This is the centre piece of a three-part jacket hanger on a valet stand; 2,000 a year. Datum: on the stand's centre line, 73 mm below the underside of the trouser bar.

Two 10 mm posts carry that bar. They stand 27.5 mm left and right, with their lower ends 41.25 mm above the datum. A hand that leans on the bar with 100 N, 161 mm out, pushes one post down with 343 N and pulls the other up with 243 N. A folded collar 10 mm thick must pass between this piece and the bar.

At each side a hanger arm is glued on. The middle of the joint, on the underside, is 73.2 mm out and 15.6 mm below the datum, where the arm slopes down at 24 degrees. The arm is 28 mm thick and 26 mm high there. It ends in tapered fingers side by side across the thickness: 6.7 mm pitch, 10 mm long, 1.5 mm at the tips, three whole and a part finger at each edge. The joint carries up to 8,800 N mm.

The underside should run into the arms without a kink. An arch of 180 mm radius with its crown at the datum does that: 180 × sin 24° = 73.2 mm, exactly where the joint lies.

The top is flat, 61 mm above the datum, which leaves 12 mm under the bar for the collar. It is 104 mm wide, so there is 19.5 mm of wood outside each post hole. A thickness of 28 mm matches the arms and leaves 9 mm either side of the 10 mm holes. These are 20 mm deep; a push of 343 N on about 580 mm² of glue is only 0.6 MPa.

Each end carries four fingers that fill the arm's grooves. Their flanks taper at 10.5 degrees and wedge tight, and a 0.25 mm gap at the tips lets them seat. The bending puts about 2.8 MPa on the 28 × 26 mm section.

It is beech, routed from both faces and drilled in a jig. The shoulder edges are rounded to 12 mm for the jacket.

The model, in FreeCAD:

```python
"""Neck."""

import FreeCAD as App
import Part
from FreeCAD import Vector
from math import radians, sqrt, tan

ease = 1.5  # radius on the edges
glue_room = 0.25
neck_t, neck_w, neck_h, neck_side_r, neck_round, neck_edge_r = 28, 104, 61, 80, 12, 4
arch_r = 180
joint_angle = 24
finger_l, finger_pitch, fingers = 10, 6.7, 4  # tapered: they wedge tight on their flanks
finger_tip = 1.5  # the bottom of a groove is as wide as the saw
finger_end = finger_l / 2 - glue_room
arm_rows = [*[(s, -neck_t / 2, neck_t / 2, h) for s, h in ((-8, 29), (finger_l / 2, 26), (30, 23.5))],
            (60, -15, 15, 22.5), (85, -18, 17, 23.5), (110, -24, 19, 25), (132, -31, 21, 26.5), (150, -34, 21.5, 26.5)]
neck_joint = App.Placement(Vector(0, 0, 0), App.Rotation(Vector(0, 1, 0), joint_angle), Vector(0, 0, -arch_r))
post_d, post_x = 10, 27.5
post_in_neck = 20
sides = [App.Placement(Vector(0, 0, 0), App.Rotation(Vector(0, 0, 1), angle)) for angle in (180, 0)]  # left, right


def drilled(at, d, depth):
    """The room that a 118 degree drill leaves, from outside the face to its point."""
    profile = [(0, d), (d / 2, d), (d / 2, -depth), (0, -depth - d / 2 / tan(radians(59))), (0, d)]
    face = Part.Face(Part.makePolygon([at + Vector(x, 0, z) for x, z in profile]))
    return face.revolve(at, Vector(0, 0, 1), 360)


neck_holes = [(Vector(s * post_x, 0, neck_h), post_d, post_in_neck) for s in (-1, 1)]


def radius_arc(start, end, radius):
    """An arc in the XZ plane that bulges to the left of the way from start to end."""
    chord = end - start
    sag = radius - sqrt(radius**2 - (chord.Length / 2)**2)
    left = Vector(-chord.z, 0, chord.x).normalize()
    return Part.Arc(start, (start + end) * 0.5 + left * sag, end).toShape()


def neck_outline():
    """The neck seen from the front, out to the tips of its fingers; the crown of the arch is the origin."""
    rise = sqrt(arch_r**2 - finger_end**2) - arch_r
    low, high = [neck_joint.multVec(Vector(finger_end, 0, z)) for z in (rise, arm_rows[1][3])]
    top = Vector(neck_w / 2, 0, neck_h)
    low_left, high_left, top_left = [Vector(-p.x, 0, p.z) for p in (low, high, top)]
    return Part.Face(Part.Wire([
        radius_arc(high, top, neck_side_r),
        Part.LineSegment(top, top_left).toShape(),
        radius_arc(top_left, high_left, neck_side_r),
        Part.LineSegment(high_left, low_left).toShape(),
        Part.Arc(low_left, Vector(0, 0, 0), low).toShape(),
        Part.LineSegment(low, high).toShape(),
    ]))


def comb(count):
    """The tapered grooves between the fingers, about the middle of the joint; they open toward +x."""
    flank = [(-finger_l / 2, finger_tip / 2), (finger_l / 2, (finger_pitch - finger_tip) / 2)]
    outline = [(x, -y) for x, y in flank] + flank[::-1]
    points = [Vector(x, y, -2 * neck_t) for x, y in outline + outline[:1]]
    groove = Part.Face(Part.makePolygon(points)).extrude(Vector(0, 0, 4 * neck_t))
    return [groove.translated(Vector(0, (i - (count - 1) / 2) * finger_pitch, 0)) for i in range(count)]


neck = neck_outline().translated(Vector(0, -neck_t / 2, 0)).extrude(Vector(0, neck_t, 0))
for radius, edge_r in ((neck_side_r, neck_round), (arch_r, ease)):
    edges = [e for e in neck.Edges
             if isinstance(e.Curve, Part.Circle) and abs(e.Curve.Radius - radius) < 0.01]
    neck = neck.makeFillet(edge_r, edges)

block = Part.makeBox(2 * arch_r, neck_t, arch_r, Vector(-arch_r, -neck_t / 2, neck_h - arch_r))
along_x = [e for e in block.Edges if abs(e.tangentAt(e.FirstParameter).x) > 0.99]
neck = neck.common(block.makeFillet(neck_edge_r, along_x))

for side in sides:
    for groove in comb(fingers + 1):
        groove.Placement = side * neck_joint * groove.Placement
        neck = neck.cut(groove)
for hole in neck_holes:
    neck = neck.cut(drilled(*hole))

result = neck.removeSplitter()
Part.show(result)
```
